Four cams on this part cock the spring-driven strikers of a bridge-testing carriage, one after another. All positions are from its gear end. It turns at 120 rpm in two bearings of 6 mm bore, at 11 to 16 mm and 140 to 145 mm. The drive gear's hub covers the first 10.7 mm and has a 2.1 mm cross hole at 7.5 mm. The cams' hubs have the same cross holes at 35.5, 67.5, 78.5 and 110.5 mm, and must stand at -1, 179, 89 and 269 degrees from the gear's, anticlockwise as seen from the far end. The gear stops end movement one way; something at the far bearing must stop it the other way. Each cam takes up to 29 N across the shaft, and the drive's torque is 0.85 N m. Ten a year, outdoors.

Straight 6 mm bar fits bearings, gear and cams alike, so there are no steps to turn. It is faced to 145 mm, flush with the far bearing, and ground centreless. An M3 thread in that end takes a screw and washer that bear on the inner ring.

The cross holes decide the material. Between bearings 129 mm apart, 29 N bends the shaft with at most 29 × 129 / 4 = 935 N mm. A 2 mm hole through 6 mm bar leaves about 9 mm³ of section modulus, so the stress is about 100 MPa, and more at the hole's edge. Every cam repeats it 7,200 times an hour. Aluminium would tire there. Stainless 420 copes as sold and resists rust.

All five holes are 2 mm, for spring pins, and are drilled in one jig, because their angles time the strikers. A through hole also takes a cam half a turn out, which would cock two strikers at once. So the cams are pinned in that jig too, and it must show which way each one points.

The part in CadQuery (millimetres):

```python
"""Cam shaft."""

import math
import cadquery as cq

PIN_D = 2
SMALL_BEARING = (6, 13, 5)
SHAFT_D = SMALL_BEARING[0]
WALL_OUT = 67
PISTON_X = (-48, -16, 16, 48)
CAM_T = 3
CAM_H = 10
CAM_OFFSET = 9
CAM_REST = -1
CAM_PIN = (CAM_T + CAM_H) / 2
GEAR_W = 5
GEAR_X = -78
GEAR_HUB = 5
GEAR_PIN = GEAR_W + GEAR_HUB / 2


def polar(r, angle, z=0):
    return cq.Vector(r * math.cos(math.radians(angle)), r * math.sin(math.radians(angle)), z)


THREADS = {3: (0.5, 2.5), 4: (0.7, 3.3)}  # pitch, tap drill


def tapped(body, face, d, depth):
    """A blind thread, with the tap drill three pitches deeper."""
    pitch, core = THREADS[d]
    body = body.faces(face).workplane(origin=(0, 0, 0)).hole(d, depth)
    return body.faces(face).workplane(origin=(0, 0, 0)).hole(core, depth + 3 * pitch)


CAM_TURNS = [CAM_REST + 90 * k for k in (0, 2, 1, 3)]
CAM_X = [x + (CAM_OFFSET + CAM_T if x < 0 else -CAM_OFFSET) for x in PISTON_X]  # each cam's face away from the gear, from the carriage's middle
SHAFT_PINS = [(GEAR_PIN, 0)] + [(x - CAM_PIN - GEAR_X, turn) for x, turn in zip(CAM_X, CAM_TURNS)]

shaft = cq.Workplane("XY").circle(SHAFT_D / 2).extrude(WALL_OUT - GEAR_X).edges("%CIRCLE").chamfer(0.3)
shaft = tapped(shaft, ">Z", 3, 7)
for z, turn in SHAFT_PINS:
    across = cq.Plane(origin=(0, 0, z), xDir=(0, 0, 1), normal=polar(1, turn))
    shaft = shaft.cut(cq.Workplane(across).circle(PIN_D / 2).extrude(SHAFT_D, both=True))

result = shaft
```
